In a single-stage planetary drive nothing stops the sun and the three planets from drifting toward the motor. Please design the piece that does.

Take the bronze stop ring on the motor side as zero; its face runs from 17 to 23 mm in diameter. The sun's near face lies at 26.4 mm and the planets' at 26.7. The planets are centred on a 67.5 mm circle, and a 23 mm recess in their near faces leaves a flat ring from 23 to about 37. The ring gear's teeth leave 105 mm free. A 14 mm hexagon shaft, 16.2 over its corners, runs through the middle at up to 440 rpm, while the planets go round at 88.

The teeth are straight, so there is no thrust beyond the gears' own weight when the robot tilts. The drive is greased and closed. Two a robot, 200 a year.

The piece only has to hold a few hundred grams of gears in place, but it rubs on steel and bronze. Acetal suits that: it slides well with little grease, and it turns easily from bar.

It is a tube with a flange. The bore of 16.3 mm passes over the hexagon's corners. The tube is 24 across, so it covers the stop ring's face. It starts 0.3 mm off that ring, and the flange ends at 26 mm. This leaves 0.4 mm to the sun and 0.7 to the planets, so nothing is pinched.

The flange is 94 mm across. The planets' recesses reach out to a radius of 33.75 + 11.5 = 45.25 mm; at 47 the flange still touches the flat beyond them. It clears the ring gear's teeth by 5.5 mm. It is 7 mm thick.

The model, in OpenSCAD:

```openscad
// Sun spacer. It keeps the sun and planets of a single stage in place. z runs from the motor toward the gears; the stop ring's face lies at z = -27.

$fn = 192;

LEAD = 0.5;
RING_HALF = 27;
// the flange's face toward the motor, the planet carrier's face toward the planets, and the gap to the stop ring
FIRST_FACE = -8;
OUTPUT_FACE = 18;
END_FLOAT = 0.3;
CARRIER_D = 94;
FIRST_HEX = [-1, OUTPUT_FACE - END_FLOAT];

function toward(here, q, distance) = here + (q - here) / norm(q - here) * distance;

// [radius, z] round a turned section, with its chamfers.
function corners_of(points) =
    let (plain = [for (p = points) [p[0] / 2, p[1]]], n = len(points))
    [for (k = [0 : n - 1])
        let (here = plain[k], beside = [plain[(k + n - 1) % n], plain[(k + 1) % n]])
        each is_undef(points[k][2])
            ? [here]
            : [for (q = beside) toward(here, q, points[k][2])]];

module section(points) {
    polygon(corners_of(points));
}

SUN_SPACER = [
    [16.3, END_FLOAT - RING_HALF, LEAD],
    [24, END_FLOAT - RING_HALF, LEAD],
    [24, FIRST_FACE],
    [CARRIER_D, FIRST_FACE, LEAD],
    [CARRIER_D, FIRST_HEX[0], LEAD],
    [16.3, FIRST_HEX[0], LEAD]
];

rotate_extrude() section(SUN_SPACER);
```
